The hollow stock steers a thruster pod and leads its cables into the boat.

- Heights from its lower end; angles from starboard, anticlockwise from above.
- Lower end: stands in the pod's flange, in an 80 mm seat round a 70 mm cable opening, and is welded to the flange all round at 11.
- Wet bush, 80.3 mm bore, 29 to 62; two seals for an 80 mm shaft, lips at 64.5 and 80.5, slid on from above.
- Upper bush, 75.3 mm bore, 202 to 218.
- Collar, 75 mm bore, 218 to 240: two M10 screws with 7 x 2.5 mm dogs at 229, at 90° and 270°; two more with cone points, at 0° and 180°, bite into the stock.
- Steering arm, 75 mm bore, 240 to 339: key 12 x 6 x 50 centred at 273, at 90°, its top 41 mm from the axis.
- Socket carrier inside, 64.6 mm across, 382 to 400, entering from below: two M5 screws at 394, at 0° and 180°; its O-ring seals in the stock's bore at 387. No water may stand on it.
- Loads: 1,910 N sideways, 197 mm below the lower end; 120 N m steering.
- Sea water. 150 a year.

Thrust bends the stock most at the wet bush; at its middle the moment is 1,910 x 0.242 = 462 N m. A foot of 79.9 mm with a 70 mm bore has a section modulus of about 20,600 mm³, so the stress is 22 MPa. 316 tube carries that easily and resists moving sea water. Where water stands, at the wet bush and under the lower seal, it can pit, so look there whenever the stock is drawn. It is turned over its whole length and polished for the seals.

Above the seals the outside drops to 74.9 mm over a 15° cone. The seal lips therefore slide past keyseat and screw marks with about 2 mm to spare, and the cone opens them gently. Inside, a like cone leads the socket carrier from 70 into the 65 mm bore.

The keyseat's floor is 35 mm from the axis, which leaves 2.5 mm of wall; the arm must be clamped gently. The dog screws seat on shallow spot faces, and their blind holes stop 1.7 mm short of the bore. A 6 mm hole just above the carrier drains the mouth.

The part in FreeCAD (millimetres):

```python
"""Stock. Z = 0 is the pod's datum, 347 mm below the stock's lower end; X points to starboard and Y ahead."""

from math import cos, radians, sin, tan

import FreeCAD as App
import Part
from FreeCAD import Vector

AXIS_Z = 150
DUCT_R = 145
LEAD_IN = 0.5
SADDLE_TOP = AXIS_Z + DUCT_R + 2
SOCKET_HEIGHT = 44
GASKET = 1
SOCKET_TOP = SADDLE_TOP + SOCKET_HEIGHT
FLANGE_Z = SOCKET_TOP + GASKET
WAY_R = 35
STOCK_SEAT = 5
STOCK_R = 37.5
STOCK_PLAY = 0.05
STOCK_BORE_R = 32.5
STOCK_TOP = 763
HULL_Z = 369
HULL_HEIGHT = 192
HULL_TOP = HULL_Z + HULL_HEIGHT
FOOT_R, FOOT_TOP, FOOT_LEAD_IN = 40, HULL_Z + 70, 15  # the lip seals run on a thicker foot, so that they pass clear of keyseat and screw marks
FOOT_BORE_TOP = FOOT_TOP - 15  # the foot is bored as wide as the cable way, and leads the contact carrier's O-ring in
UPPER_FLANGE = 4
COLLAR_HEIGHT = 22
COLLAR_Z = HULL_TOP + UPPER_FLANGE
COLLAR_SCREW_Z = COLLAR_Z + COLLAR_HEIGHT / 2
DOG_ANGLES = (90, 270)
DOG_SEAT_R = 37
DOG_SEAT_D = 10.5
DOG_LENGTH = 2.5
DOG_FLOOR_R = DOG_SEAT_R - DOG_LENGTH - 0.3
DOG_HOLE = 7.3
CONTACT_TOP = STOCK_TOP - 16
CONTACT_HEIGHT = 18
CONTACT_Z = CONTACT_TOP - CONTACT_HEIGHT
CONTACT_SCREW_ANGLES = (0, 180)
CONTACT_SCREW_Z = 12
DRAIN_D, DRAIN_ANGLE, DRAIN_Z = 6, 150, CONTACT_TOP + 2.5  # it empties the mouth down to the carrier's top, 12 mm under the sockets' mouths
KEY_WIDTH = 12
KEY_HEIGHT = 6
KEY_SEAT = 50.2
KEY_FLOOR = 35
KEY_Z = 620
STOCK = [(FOOT_R - STOCK_PLAY, FLANGE_Z + STOCK_SEAT, LEAD_IN), (FOOT_R - STOCK_PLAY, FOOT_TOP, -5),
         (STOCK_R - STOCK_PLAY, FOOT_TOP + (FOOT_R - STOCK_R) / tan(radians(FOOT_LEAD_IN))), (STOCK_R - STOCK_PLAY, STOCK_TOP, 0.8), (STOCK_BORE_R, STOCK_TOP, LEAD_IN),
         (STOCK_BORE_R, FOOT_BORE_TOP + (WAY_R - STOCK_BORE_R) / tan(radians(FOOT_LEAD_IN))), (WAY_R, FOOT_BORE_TOP), (WAY_R, FLANGE_Z + STOCK_SEAT, LEAD_IN)]


def polar(r, angle):
    return r * cos(radians(angle)), r * sin(radians(angle))


def outline(corners):
    """The closed outline as (point, middle): the middle of the arc that leads there, or None for a line."""
    points = []
    for before, (x, z, *size), after in zip(corners[-1:] + corners[:-1], corners, corners[1:] + corners[:1]):
        corner = Vector(x, 0, z)
        if not size:
            points.append((corner, None))
            continue
        back, on = ((Vector(p[0], 0, p[1]) - corner).normalize() for p in (before, after))
        half_angle = back.getAngle(on) / 2
        fillet_r = max(-size[0], 0)
        run = fillet_r / tan(half_angle) if fillet_r else size[0]
        middle = corner + (back + on).normalize() * (fillet_r / sin(half_angle) - fillet_r) if fillet_r else None
        points += [(corner + back * run, None), (corner + on * run, middle)]
    return points


def figure(corners):
    """The face of an outline, as a half section to revolve about Z."""
    points = outline(corners)
    edges = []
    for (start, _), (end, middle) in zip(points[-1:] + points[:-1], points):
        if middle:
            edges.append(Part.Arc(start, middle, end).toShape())
        else:
            edges.append(Part.LineSegment(start, end).toShape())
    return Part.Face(Part.Wire(edges))


def radial_hole(hole_r, depth, angle, z):
    """A hole along the radius, from STOCK_R inward."""
    x, y = polar(1, angle)
    return Part.makeCylinder(hole_r, depth, Vector(STOCK_R * x, STOCK_R * y, z), Vector(-x, -y, 0))


def key_seat():
    """The round-ended keyseat, from its floor outward."""
    r = KEY_WIDTH / 2
    low = KEY_Z - (KEY_SEAT - KEY_WIDTH) / 2
    high = KEY_Z + (KEY_SEAT - KEY_WIDTH) / 2
    a, b = Vector(r, KEY_FLOOR, low), Vector(r, KEY_FLOOR, high)
    c, d = Vector(-r, KEY_FLOOR, high), Vector(-r, KEY_FLOOR, low)
    wire = Part.Wire([
        Part.LineSegment(a, b).toShape(),
        Part.Arc(b, Vector(0, KEY_FLOOR, high + r), c).toShape(),
        Part.LineSegment(c, d).toShape(),
        Part.Arc(d, Vector(0, KEY_FLOOR, low - r), a).toShape(),
    ])
    return Part.Face(wire).extrude(Vector(0, KEY_HEIGHT, 0))


part = figure(STOCK).revolve(Vector(0, 0, 0), Vector(0, 0, 1), 360)
for a in DOG_ANGLES:
    part = part.cut(radial_hole(DOG_SEAT_D / 2, STOCK_R - DOG_SEAT_R, a, COLLAR_SCREW_Z))
    part = part.cut(radial_hole(DOG_HOLE / 2, STOCK_R - DOG_FLOOR_R, a, COLLAR_SCREW_Z))
part = part.cut(key_seat())
for a in CONTACT_SCREW_ANGLES:
    part = part.cut(radial_hole(5 / 2, 8, a, CONTACT_Z + CONTACT_SCREW_Z))
part = part.cut(radial_hole(DRAIN_D / 2, 8, DRAIN_ANGLE, DRAIN_Z))

result = part
Part.show(result)
```
